We need the housing over the projector of an arm-mounted 3D scanner. One per scanner, 50 a year.

x points forward from the tool axis, and z = 0 is the deck that it stands on. The deck runs from x = −114 to 58 and is 114 mm wide. It has 4.5 mm holes at x = −30 and 38, y = ±51; M4 threads, 12 mm deep, lie 3 mm below its top.

The projector is 70 mm wide and 33 mm high, from x = −72 to 28, with its lens reaching x = 52. Both ends stay open for 3 mm plates that we design. Their 4.5 mm holes are at y = ±51, z = 8 and 28, and the rear plate has two more at y = ±31, z = 35. The rear plate holds two sockets, at y = 18 and −12, z = 22, whose leads run forward to the projector.

Stay under 60 mm high and 1.2 kg, since it counts against the arm's payload. It will be knocked and dripped on.

The end plates need threads in the end faces, and the long screws need guiding down through the sides. Folded sheet offers neither, and a casting pattern hardly pays at 50 a year. So the hood is milled from a 6061 block and painted black.

It is 172 mm long and 118 mm wide, an upside-down channel. The inside is 90 mm wide and 37 mm high, which leaves the projector 10 mm at each side and 4 mm above. The 14 mm side walls take the M4 end threads and four M4 × 55 screws, which clamp hood and deck to the threads below.

Across the rear runs a bridge 14 mm long, under which the channel is only 30 mm high. It gives the rear plate's two upper screws their metal and stiffens the open end. The top rises from 40 mm at the rear to 52 mm at the front. With about 360 cm³ of metal the hood weighs 1.0 kg.

The model, in build123d:

```python
"""Projector hood."""

import math
from functools import cache
from build123d import *

HOOD_X = (-114, 58)
HOOD_W = 118
HOOD_H = (40, 52)
HOOD_CHAMFER = 5
HOOD_ROOM = (90, 37)
HOOD_SCREW_SEAT = 42
HOOD_BRIDGE = (14, 30)  # a rib across the channel's rear end
HOOD_SCREWS = [(x, y) for x in (-30, 38) for y in (-51, 51)]
END_PLATE_SCREWS = [(y, z) for y in (-51, 51) for z in (8, 28)]
BRIDGE_SCREWS = [(-31, 35), (31, 35)]
PITCH = {2: 0.4, 3: 0.5, 4: 0.7, 5: 0.8, 6: 1, 8: 1.25, 16: 2}
CLEAR = {2: 2.4, 3: 3.4, 4: 4.5, 5: 5.5, 6: 6.6, 8: 9}
UP = (0, 0, 1)
ON_BASE = (Align.CENTER, Align.CENTER, Align.MIN)


def aim(point, way, x=None):
    """A place whose z points along way: out of a hole, or toward a screw's head."""
    return Location(Plane(origin=point, z_dir=way, x_dir=x))


def spots(points, z, way=UP):
    return [aim((x, y, z), way) for x, y in points]


def chamfered(points):
    """An outline in which a third number breaks that corner by so much."""
    out = []
    for before, here, after in zip([points[-1], *points], points, [*points[1:], points[0]]):
        if len(here) == 2:
            out.append(here)
            continue
        for other in (before, after):
            share = here[2] / math.dist(here[:2], other[:2])
            out.append((here[0] + (other[0] - here[0]) * share, here[1] + (other[1] - here[1]) * share))
    return out


def outline(points, plane=Plane.XY, radius=0):
    with BuildSketch(plane) as sketch:
        with BuildLine():
            Polyline(*chamfered(points), close=True)
        make_face()
        if radius:
            fillet(sketch.vertices(), radius)
    return sketch.sketch


def turned(profile):
    """The solid of a half section of radii and heights."""
    with BuildPart() as part:
        revolve(outline(profile, Plane.XZ), Axis.Z)
    return part.part


def sleeve(bore, outside, z0, z1, edge=0):
    corners = [(bore / 2, z0), (outside / 2, z0), (outside / 2, z1), (bore / 2, z1)]
    return [(*c, edge) if edge and c[0] else c for c in corners]


def core_size(m):
    return round(round((m - PITCH[m]) * 20) / 20, 2)


@cache
def bore(d, deep):
    return turned(sleeve(0, d, -deep, 0))


@cache
def tapped(m, deep):
    """A blind thread, with the drilled hole under it."""
    r, floor = core_size(m) / 2, deep + 3 * PITCH[m]
    return turned([(0, 0), (m / 2, 0), (m / 2, -deep), (r, -deep), (r, -floor), (0, -floor - 0.6 * r)])


def drill(tool, places):
    with Locations(*places):
        add(tool, mode=Mode.SUBTRACT)


def hood_section(high, more=0):
    half, top = HOOD_W / 2 + more, high + more
    return [(-half, 0), (half, 0), (half, top, HOOD_CHAMFER), (-half, top, HOOD_CHAMFER)]


def end_plate_holes(front):
    return END_PLATE_SCREWS + ([] if front else BRIDGE_SCREWS)


def end_plate_screws(x, way):
    return [aim((x, y, z), (way, 0, 0)) for y, z in end_plate_holes(way > 0)]


def hood_pocket():
    with BuildSketch() as plan:
        with Locations((HOOD_X[0] + HOOD_BRIDGE[0], 0)):
            RectangleRounded(185, HOOD_ROOM[0], 11, align=(Align.MIN, Align.CENTER))
    return plan.sketch


with BuildPart() as hood:
    loft([outline(hood_section(high), Plane.YZ.offset(x)) for x, high in zip(HOOD_X, HOOD_H)], ruled=True)
    Box(400, HOOD_ROOM[0], HOOD_BRIDGE[1], align=ON_BASE, mode=Mode.SUBTRACT)
    extrude(hood_pocket(), amount=HOOD_ROOM[1], mode=Mode.SUBTRACT)
    drill(bore(CLEAR[4], HOOD_H[1]), spots(HOOD_SCREWS, HOOD_H[1]))
    drill(bore(8, HOOD_H[1] - HOOD_SCREW_SEAT), spots(HOOD_SCREWS, HOOD_H[1]))
    drill(tapped(4, 9), end_plate_screws(HOOD_X[0], -1) + end_plate_screws(HOOD_X[1], 1))

result = hood.part
```
